Four posts hold up the middle of a quadcopter's deck. Each stands on a plate whose top face is the datum, and the deck's underside is 17.5 mm above it.

An M3 screw enters from below by 5.5 mm. It also clamps an arm, so it is tightened hard and often renewed. A second M3 screw comes down through the deck, again 5.5 mm into the post.

Battery and camera together press on the deck with 33 N at full lift; allow for one post taking all of it. Motor wires pass one pair of posts and a capacitor lies beside the other, both 3 mm from the post's axis. Every gram counts. We build 4,000 a year.

With only 3 mm from the axis to the nearest wire, I make the post 5 mm across, which leaves 0.5 mm all round. It is turned from 6061-T6 bar, 17.5 mm long.

Load hardly matters: 33 N on the threaded section, π/4 x (5² - 3²) = 12.6 mm², is under 3 MPa. The threads matter more, since the lower screw is renewed after crashes. Both ends are tapped M3 for 7.5 mm. The screws use 5.5 mm of that, nearly twice their diameter, and can't bottom before they clamp.

A 2.5 mm bore runs right through. It is the tapping drill for both threads, and it saves a little weight. The ends are alike, so the post can't be fitted upside down, and their edges are broken by 0.2 mm.

The part in build123d (millimetres):

```python
"""Short standoff."""

from build123d import *

PLATE_T = 2.5
ARM_T = 5
LONG_STANDOFF, STANDOFF_D, STANDOFF_THREAD = 25, 5, 7.5
SHORT_STANDOFF = LONG_STANDOFF - ARM_T - PLATE_T
UP = (Align.CENTER, Align.CENTER, Align.MIN)
length = SHORT_STANDOFF

with BuildPart() as post:
    Cylinder(STANDOFF_D / 2, length, align=UP)
    chamfer(post.edges().filter_by(GeomType.CIRCLE), 0.2)
    Hole(2.5 / 2)
    with Locations(Plane.XY.offset(length), Plane.YX):
        Hole(3 / 2, STANDOFF_THREAD)

result = post.part
```
